At the top of a small air cylinder, a closing piece has to seal around the moving rod and against the wall. It lies in a 22 mm counterbore 6.2 mm deep, under a 2 mm disc that is level with the counterbore's rim and is backed by a bolted plate.

On the common axis runs a 7.94 mm rod, guided elsewhere, so this piece must not guide it. The seals are O-rings of 8 × 1.5 mm for the rod and 19 × 1.5 mm for the wall. From below come air at up to 0.6 MPa and, at the end of each opening stroke, the piston's 12 mm boss with up to 188 N. A fitter should be able to lay the seals in without stretching them into closed grooves. The cylinder is built 1,000 times a year.

Both seals lie in open steps on the upper face, which the disc then closes. That spares two closed grooves and lets the fitter drop the rings in.

The piece is 4 mm high: 2 mm of solid web below to take the piston, and 2 mm of steps above for the 1.5 mm cords. With the disc it fills 6 mm of the 6.2 mm, so it floats by 0.2 mm and cannot hold the plate off the cylinder.

The outer step is 19.6 mm, which squeezes the still wall seal by 20%. The inner one is 10.6 mm and squeezes the rod seal by only 11%, to keep drag low. The 8.1 mm hole clears a centred rod by 0.08 mm all round, before coating. It is turned from 6061-T6 with hole and steps in one chucking, so the rod seal is squeezed evenly, and hard anodised, because the piston lands on it.

The model, in build123d:

```python
"""Flange."""

from build123d import *

UPWARD = (Align.CENTER, Align.CENTER, Align.MIN)
DOWNWARD = (Align.CENTER, Align.CENTER, Align.MAX)
LEAD_IN = 0.3
PLAY = 0.05  # running and pilot fits
COAT = 0.025  # what hard anodising takes from a fit
SEAT_D = 22
FLANGE_H, GLAND_H, FLANGE_GLAND_D = 4, 2, 19.6
ROD_GLAND_D = 10.6  # the sliding seal is squeezed 11%
FLANGE_HOLE = 8.1
COATED_PLAY = PLAY + COAT
FLANGE_D = SEAT_D - COATED_PLAY


def bored(d, depth, mouth=None):
    """A hole with a chamfered mouth, down from each current location."""
    Cylinder(d / 2, depth, align=DOWNWARD, mode=Mode.SUBTRACT)
    mouth = mouth or d + 2 * LEAD_IN
    Cone(d / 2, mouth / 2, (mouth - d) / 2, align=DOWNWARD, mode=Mode.SUBTRACT)


def rims(part, d, *heights):
    """The circular edges of that diameter about the z axis, at those heights."""
    return [e for e in part.edges().filter_by(GeomType.CIRCLE)
            if abs(2 * e.radius - d) < 1e-4 and any((e.arc_center - Vector(0, 0, z)).length < 1e-4 for z in heights)]


with BuildPart() as flange:
    Cylinder(FLANGE_D / 2, FLANGE_H - GLAND_H, align=UPWARD)
    Cylinder(FLANGE_GLAND_D / 2, FLANGE_H, align=UPWARD)
    chamfer(rims(flange, FLANGE_D, 0) + rims(flange, FLANGE_GLAND_D, FLANGE_H), LEAD_IN)
    with Locations((0, 0, FLANGE_H)):
        bored(ROD_GLAND_D, GLAND_H)
    with Locations((0, 0, FLANGE_H - GLAND_H)):
        bored(FLANGE_HOLE, FLANGE_H)

result = flange.part
```
